We need 600 clear covers a year for the lamps at the ends of a drone's arms, to keep rain and ash off the light and survive knocks in handling. The cover sits on a flat 56 mm flange round a boss 45.8 mm in diameter and 3 mm high; measured from the flange's face, the lamp board, 40 mm across, has its lit side at 4.6 mm, and the ground is 56 mm away when the arm hangs folded.

A clear part that will be knocked calls for polycarbonate, and 600 a year of a hollow, stepped shape justifies a small injection mould.

- The mouth is 46.2 mm, so it drops over the boss with 0.2 mm a side, and its rim rests on the flange for bonding.
- The dome is 25 mm high. It leaves 18 mm above the lit side of the board and 31 mm to the ground with the arm folded.
- Walls are close to 2 mm throughout, so the part cools evenly and does not sink.
- The dome narrows in two steps with rounded edges, and its sides lean by 1.5° or more so that it leaves the mould.
- On one side a hollow ear reaches 42 mm from the axis, with 2° of draft. It opens the same way as the dome, so a plain two-part mould forms both without slides.

The part in CadQuery (millimetres):

```python
"""Lamp lens."""

import cadquery as cq


def outline(points):
    """A polygon sketch; a corner with a third number is rounded by it."""
    sketch = cq.Sketch().polygon([p[:2] for p in points + points[:1]])
    for x, y, radius in (p for p in points if len(p) == 3):
        sketch = sketch.reset().vertices(cq.NearestToPointSelector((x, y, 0))).fillet(radius)
    return sketch.reset()


def turned(profile):
    """Revolves points (radius, length along the axis)."""
    return cq.Workplane("XZ").placeSketch(outline(profile)).revolve(360, (0, 0, 0), (0, 1, 0))


def lens_rooms():
    ear = (
        cq.Workplane("XY")
        .placeSketch(
            outline([(20, -8.9), (39.8, -7.9, 3), (39.8, 7.9, 3), (20, 8.9)]).circle(25, mode="s")
        )
        .extrude(7, taper=2)
    )
    dome = turned([(0, 0), (23.1, 0), (22.8, 11.2, 0.5), (18.6, 12.2, 2), (17.6, 19.5, 1), (10.6, 22.4, 5), (0, 22.9)])
    return ear, dome


lens = (
    cq.Workplane("XY")
    .placeSketch(outline([(20, -11), (42, -10, 5), (42, 10, 5), (20, 11)]))
    .extrude(9, taper=2)
    .union(turned([(0, 0), (25.2, 0), (24.8, 13, 1.5), (20.5, 14, 1), (19.5, 21, 2), (11, 24.5, 6), (0, 25)]))
)
for room in lens_rooms():
    lens = lens.cut(room)

result = lens
```
